- Backbone inside a sheet-metal column: carries one end of a tilting cooking head, and its drive.
- Datum: the tilt axis; x forward, y up.
- Bearing seat: pilot 50 mm, three M5 screws on a 62 mm circle at 90, 210 and 330°.
- Gearbox reaction pin, 12 mm, at 80 mm radius and 248°. It takes 750 N at 60 N·m, 9 mm out from the face.
- M6 studs for sensor posts at 56 mm radius, 222 and 275°; another for a cable clamp at (8, −100).
- Circuit board on four press-in standoffs, 4.2 mm, 120 × 90 apart, centred at (17, −305). Earth screw M4 at (−40, −105).
- Stands on the column's base plate at y −397.
- Room at the top: x −64 to 116, y up to 48; the column widens downward.
- Half the head's weight, about 170 N. Dry. 300 a year.

The reaction pin and the bearing form a 60 N·m couple, which this plate takes down to the base. I make it from 8 mm 304 plate: laser-cut, then drilled, tapped and reamed where fits matter. It is 158 wide and 443 high, and its foot is welded to the base plate.

The thickness comes from what is fixed in it. The M6 studs get over 7 mm of thread, and the glued pin gets 8 mm of hole. Its load acts 13 mm from the middle of that, so the hole's edge sees 750 / 96 × (1 + 6 × 13 / 8) = 84 MPa. A 50.2 mm bore centres the bearing seat, so seat and pin keep their distance from one cut to the next.

Two windows save 1 kg. Beside the lower one, strips of 25 and 37 mm remain. Even if the wider one carried the whole couple alone, it would see 60,000 / (8 × 37² / 6) = 33 MPa. Studs, pin and standoffs stand out on one face, so a technician reaches them through the column's open side.

The part in CadQuery (millimetres):

```python
"""Drive plate."""

from math import cos, radians, sin
import cadquery as cq

PLATE_T = 3
PRESS = 0.02
CLEAR = {2: 2.4, 3: 3.4, 4: 4.5, 5: 5.5, 6: 6.6, 8: 9}
PIVOT_H = 400
SEAT_PILOT = 50
SEAT_PCD = 62
SEAT_SCREWS = [(SEAT_PCD / 2 * cos(radians(a)), SEAT_PCD / 2 * sin(radians(a))) for a in (90, 210, 330)]
DRIVE_PLATE, DRIVE_PLATE_T = [(102, PLATE_T - PIVOT_H), (102, 46), (-56, 46), (-56, PLATE_T - PIVOT_H)], 8
DRIVE_WINDOWS, COLUMN_EARTH = [((17, -305), (96, 70)), ((52, -150), (60, 150))], (-40, -105)
TORQUE_ARM = 80
TORQUE_ANGLE = 248
TORQUE_BUSH = (12, 22, 12)
TORQUE_PIN = (TORQUE_ARM * cos(radians(TORQUE_ANGLE)), TORQUE_ARM * sin(radians(TORQUE_ANGLE)))
PILLARS = [(56 * cos(radians(a)), 56 * sin(radians(a))) for a in (222, 275)]
CLAMP_POST = (8, -100)
CONTROL_BOARD_AT = (17, -305)
CONTROL_HOLE_PITCH = (120, 90)
STANDOFF_D = 4.2
CONTROL_HOLES = [(i * CONTROL_HOLE_PITCH[0] / 2, k * CONTROL_HOLE_PITCH[1] / 2) for i in (-1, 1) for k in (-1, 1)]
STANDOFFS = [(CONTROL_BOARD_AT[0] + x, CONTROL_BOARD_AT[1] + y) for x, y in CONTROL_HOLES]


plate = (
    cq.Workplane("XY")
    .polyline(DRIVE_PLATE)
    .close()
    .extrude(-DRIVE_PLATE_T)
    .edges("|Z and >Y")
    .fillet(6)
)
for middle, size in DRIVE_WINDOWS:
    window = (
        cq.Workplane("XY")
        .center(*middle)
        .rect(*size)
        .extrude(-DRIVE_PLATE_T)
        .edges("|Z")
        .fillet(10)
    )
    plate = plate.cut(window)

plate = (
    plate
    .pushPoints([(0, 0)]).hole(SEAT_PILOT + 0.2)
    .pushPoints(SEAT_SCREWS).hole(CLEAR[5])
    .pushPoints([*PILLARS, CLAMP_POST]).hole(6)
    .pushPoints([TORQUE_PIN]).hole(TORQUE_BUSH[0] + PRESS)
    .pushPoints([COLUMN_EARTH]).hole(4)
    .pushPoints(STANDOFFS).hole(STANDOFF_D)
)

result = plate
```
